This part joins a prosthetic hand to its wrist bearing. Z runs along the wrist axis to the fingers, from the seam; X points to the back of the hand.

Behind it, a bronze bush of 16.1 mm bore reaches from z = -7.5 to a flange face at 0.5, 25 mm across. An M16 × 1 nut, between -18.5 and -13.4, pulls the part onto that face with 520 N. The bush sits in an aluminium ring, 52 mm across, that reaches forward to z = -0.5. A sprung 4 mm ball on a 15 mm radius, on the palm side, presses the rear face with 18 N and must click every 15° over ±90°. A 4 mm stop pin sits at x = 15, y = 0 and points rearward.

In front, at z = 3.5, stands the hand's frame, with M2.5 threads at x = -6 and 8, y = ±19.2. The covers centre on 48 mm. A cable passes through in a grommet for an 11.5 mm hole. Bending at the seam is 3.4 N m. Dry, with some sweat. 300 a year.

Journal, thread and thrust face must run true to each other, so they are turned in one chucking. The holes are then drilled from the journal's side. 7075 keeps it light, and hard anodising gives the bronze a face to rub on.

The disc is 48 mm across and 3 mm thick, from 0.5 to 3.5. The journal is 16 mm, with 0.1 mm of play in the bush, and ends at -19. Its 11.5 mm bore flares at the front for the grommet.

The weakest ring is the relief in front of the thread, 14.5 mm outside: 520 N and 3.4 N m give about 27 MPa there.

Thirteen blind holes of 3 mm catch the ball. It sinks 0.7 mm into each, so 1 mm of depth is enough. The four frame screws are countersunk into the rear face, clear of the ring behind.

The model, in CadQuery:

```python
"""Wrist plate."""

import cadquery as cq

PITCH = 19.2
WRIST_RANGE = 90
STOP_SEAT = 4
FOOT_FROM = 3.5
FOOT_HOLES = [(y, z) for y in (PITCH, -PITCH) for z in (-6, 8)]
RING_HUB = -10.5
JOURNAL_D, JOURNAL_BORE, JOURNAL_END, WRIST_PLATE_D, WRIST_PLATE_X = 16, 11.5, -19, 48, 0.5
BORE_MOUTH = [(JOURNAL_BORE + 3, FOOT_FROM), (JOURNAL_BORE, FOOT_FROM - 1.5)]
DETENT_R = 15
DETENT_STEP = 15
DETENT_D = 3
DETENT_DEPTH = 1


def turned(profile):
    """A body of revolution about Z from (diameter, z) corners."""
    return (
        cq.Workplane("XZ")
        .polyline([(d / 2, z) for d, z in profile])
        .close()
        .revolve(360, (0, 0), (0, 1))
    )


CLEARANCE = {1.6: 1.8, 2: 2.2, 2.5: 2.7, 3: 3.4}
SUNK_HEAD = {1.6: 3, 2: 4.48, 2.5: 5.6}
WRIST_HOLES = [(z, -y) for y, z in FOOT_HOLES]
JOURNAL = [(JOURNAL_D - 1.4, JOURNAL_END), (JOURNAL_D, JOURNAL_END + 0.7), (JOURNAL_D, RING_HUB + 0.3), (JOURNAL_D - 1.5, RING_HUB + 0.3),
           (JOURNAL_D - 1.5, RING_HUB + 2.3), (JOURNAL_D, RING_HUB + 2.3), (JOURNAL_D, WRIST_PLATE_X)]  # its end is threaded M16 x 1

# The plate's journal side, facing down
underside = cq.Workplane(cq.Plane(origin=(0, 0, WRIST_PLATE_X), xDir=(1, 0, 0), normal=(0, 0, -1)))

plate = (
    turned([(JOURNAL_BORE, JOURNAL_END), *JOURNAL, (WRIST_PLATE_D, WRIST_PLATE_X), (WRIST_PLATE_D, FOOT_FROM), *BORE_MOUTH])
    .copyWorkplane(underside)
    .pushPoints(WRIST_HOLES)
    .cskHole(CLEARANCE[2.5], SUNK_HEAD[2.5], 90)
    .polarArray(DETENT_R, 180 - WRIST_RANGE, 2 * WRIST_RANGE, 2 * round(WRIST_RANGE / DETENT_STEP) + 1)
    .circle(DETENT_D / 2)
    .cutBlind(-DETENT_DEPTH)
    .pushPoints([(DETENT_R, 0)])
    .hole(STOP_SEAT)
)

result = plate
```
